The wrist cord of a hand torch leaves through the middle of its aluminium tail cap. This piece closes the cap's rear and holds the cord against a 100 N pull straight back.

Measured inward from the cap's rear face: a recess 20 mm across and 1.5 mm deep; then a 17.5 mm bore; then a groove 18.5 mm across from 6 to 8 mm; then a solid floor. The cord is 5 mm thick and leaves as two strands side by side. Their ends are crimped in an oval ferrule, 12.5 × 7.5 mm and 7.3 mm long, which must sit wholly inside the pocket. The piece may stand out up to 5 mm at the rear. It goes in once, by hand, without tools or glue, and gets wet. Quantity: 30,000 yearly.

Polycarbonate is tough enough for snap hooks and moulds cleanly, with a slide behind each hook.

A 19.6 mm disc fills the recess. Four hooks, 6 mm wide at the root and 1.1 mm thick, reach into the groove and catch by 0.4 mm. Going in, each bends once by that amount over its 4.7 mm free length. The hooks are cut from a ring, so their outer face lies 0.75 mm from the neutral axis: 3 × 0.75 × 0.4 / 4.7² = 4.1% strain. That is at the limit of about 4% for a single snap in polycarbonate, with only the disc's own give in hand, and it presumes a rounded root.

In a sharp corner at the disc the hooks might crack, as their outer face is the stretched one. So the foot of each outer face has a 0.5 mm radius. It is sunk into the disc: standing on the disc, it would shorten the hook and foul the mouth of the cap's bore, which is only 0.1 mm away. The four hollows are 7 mm wide and run out to the disc's edge, so that the slides can form them. The disc is 1 mm thick there, and rests on the recess's floor between them.

At 100 N each hook carries 25 N. Tension plus the bending from the offset barb gives about 23 MPa.

The cord passes a 10.2 × 5.2 mm slot. Around it the outlet is raised 2.5 mm, so the ferrule pulls on a ledge up to 3 mm thick instead of the bare disc. A 1 mm deep seat keeps the ferrule centred, and it ends 0.2 mm short of the pocket's floor. The outlet's outer edges are rounded.

CAD program (CadQuery, mm):

```python
"""Tail insert."""

import cadquery as cq

DRAFT = 1
PLAY = 0.2
POCKET_D, POCKET_L = 17.5, 8  # holds the cord's ends outside the sealed room
HOOKS, HOOK_W, HOOK_T, BARB, BARB_L, CATCH_W = 4, 6, 1.1, 0.5, 1.5, 2  # snap hooks, and the width of the groove they catch in
INSERT_D, OUTLET_W, OUTLET_H, CORD_D = 20, 10.5, 2.5, 5
INSERT_T = 1.5
ROOT_R = 0.5  # rounds the foot of each hook's outer face
FERRULE_Y = 0.5
FERRULE_W = 7.5
INSERT_CATCH = POCKET_L - CATCH_W + PLAY


def across(y):
    """The workplane square to the torch at y, facing forward, with its own Y upward."""
    return cq.Workplane(cq.Plane(origin=(0, y, 0), xDir=(-1, 0, 0), normal=(0, 1, 0)))


def snap_hooks(bore, root, catch):
    """Arms that run along a bore from y = root and catch in its groove at y = catch."""
    r, way = (bore - PLAY) / 2, 1 if catch > root else -1
    tip = catch + way * BARB_L
    ring = (
        cq.Workplane("XY")
        .polyline([(r - HOOK_T, root), (r, root), (r, catch), (r + BARB, catch), (r + BARB, catch + way * 0.3),
                   (r, tip), (r - HOOK_T + 0.1, tip)])
        .close()
        .revolve(360, (0, 0, 0), (0, 1, 0))
    )
    arms = across(root).polarArray(r, 0, 360, HOOKS).rect(HOOK_W, HOOK_W).extrude(tip - root, taper=3)
    return ring.intersect(arms)


def root_hollows(bore, root):
    """Hollows in the disc that round the feet of the hooks below y = root, clear of the bore's mouth."""
    r, bend = (bore - PLAY) / 2, ROOT_R * 0.5 ** 0.5
    ring = (
        cq.Workplane("XY")
        .moveTo(r, root)
        .threePointArc((r + ROOT_R - bend, root - bend), (r + ROOT_R, root - ROOT_R))
        .lineTo(INSERT_D / 2, root - ROOT_R)
        .lineTo(INSERT_D / 2, root)
        .close()
        .revolve(360, (0, 0, 0), (0, 1, 0))
    )
    width = HOOK_W + 2 * ROOT_R
    blocks = across(0).polarArray(r, 0, 360, HOOKS).rect(width, width).extrude(2 * root)
    return ring.intersect(blocks)


outlet = cq.Workplane("XZ").slot2D(CORD_D + OUTLET_W, OUTLET_W, 90).extrude(OUTLET_H, taper=20)
bore = (
    across(-OUTLET_H)
    .slot2D(2 * CORD_D + PLAY, CORD_D + PLAY, 90)
    .extrude(OUTLET_H + INSERT_T, taper=-DRAFT)
)
# seat for the cord's ferrule
seat = (
    across(FERRULE_Y)
    .slot2D(CORD_D + FERRULE_W + PLAY, FERRULE_W + PLAY, 90)
    .extrude(INSERT_T, taper=-DRAFT)
)

insert = (
    across(0)
    .circle(INSERT_D / 2 - PLAY)
    .extrude(INSERT_T)
    .union(outlet)
    # the outlet's edges at its crown and its foot
    .edges()
    .filter(lambda e: e.BoundingBox().ylen < 0.1 and e.BoundingBox().xlen < OUTLET_W + 1)
    .fillet(1.3)
    .cut(bore)
    .cut(seat)
    .cut(root_hollows(POCKET_D, INSERT_T))
    .union(snap_hooks(POCKET_D, INSERT_T, INSERT_CATCH))
)

result = insert
```
